Four of these go on each robot, 400 a year, to carry and separate the covers on its 31.75 mm aluminium pole. Each shows as a 6 mm band between two covers and must stay at its height under up to 10 N of covers and speakerphone. The covers' mouths are 50.6 mm across; inside, some have up to four ribs, 1.8 mm thick and 90 degrees apart, which run in as far as 16.15 mm from the pole's axis and must be kept from turning. The lower face of the band is the datum. Each ring goes on before one of the two covers beside it, so it can be reached from the side until then.

The ring must grip the pole where nobody sees it. I give it a visible band, 62 mm across and 6 mm high, and a 50 mm hub that goes up 12 mm into one cover and down 4 mm into the other. The hub has 0.3 mm of room all round in the covers' mouths and centres them.

The bore is 32.3 mm, an easy slide on the tube. An M4 set screw through the longer hub, 12 mm above the datum, fixes the height. The hub is nearly 9 mm thick there, enough for a 6 mm brass insert, so the thread isn't in plastic.

Four slots, 2.4 mm wide, cross the hub at each end and take the covers' ribs. It is printed in grey PETG with the bore upright, which keeps the bore round.

The model, in CadQuery:

```python
"""Cover ring."""

import cadquery as cq

RING_D, RING_T = 62, 6
HUB_D = 50
POLE_HOLE_D = 32.3
LONG_HUB = 12
SHORT_HUB = 4
KEY_W = 2.4

RING_SCREW_Z = RING_T + LONG_HUB / 2


def key_slots(z0, z1):
    """Four slots in a hub, for the ribs of a cover."""
    return (
        cq.Workplane("XY", origin=(0, 0, z0))
        .polarArray(HUB_D / 2 - 5, 45, 360, 4)
        .rect(14, KEY_W)
        .extrude(z1 - z0)
    )


hub, bore, top = HUB_D / 2, POLE_HOLE_D / 2, RING_T + LONG_HUB
ring = (
    cq.Workplane("XZ")
    .polyline([
        (bore + 0.8, -SHORT_HUB), (hub - 0.8, -SHORT_HUB), (hub, 0.8 - SHORT_HUB), (hub, 0),
        (RING_D / 2, 0), (RING_D / 2, RING_T), (hub, RING_T),
        (hub, top - 0.8), (hub - 0.8, top), (bore + 0.8, top), (bore, top - 0.8), (bore, 0.8 - SHORT_HUB),
    ])
    .close()
    .revolve(360, (0, 0, 0), (0, 1, 0))
    .edges(cq.selectors.RadiusNthSelector(-1))
    .fillet(1)
)
ring = ring.cut(key_slots(-SHORT_HUB, 0)).cut(key_slots(RING_T, top))

screw = cq.Workplane("XZ", origin=(0, hub, RING_SCREW_Z))
ring = ring.cut(screw.circle(5 / 2).extrude(6.5)).cut(screw.circle(4.3 / 2).extrude(hub))

result = ring
```
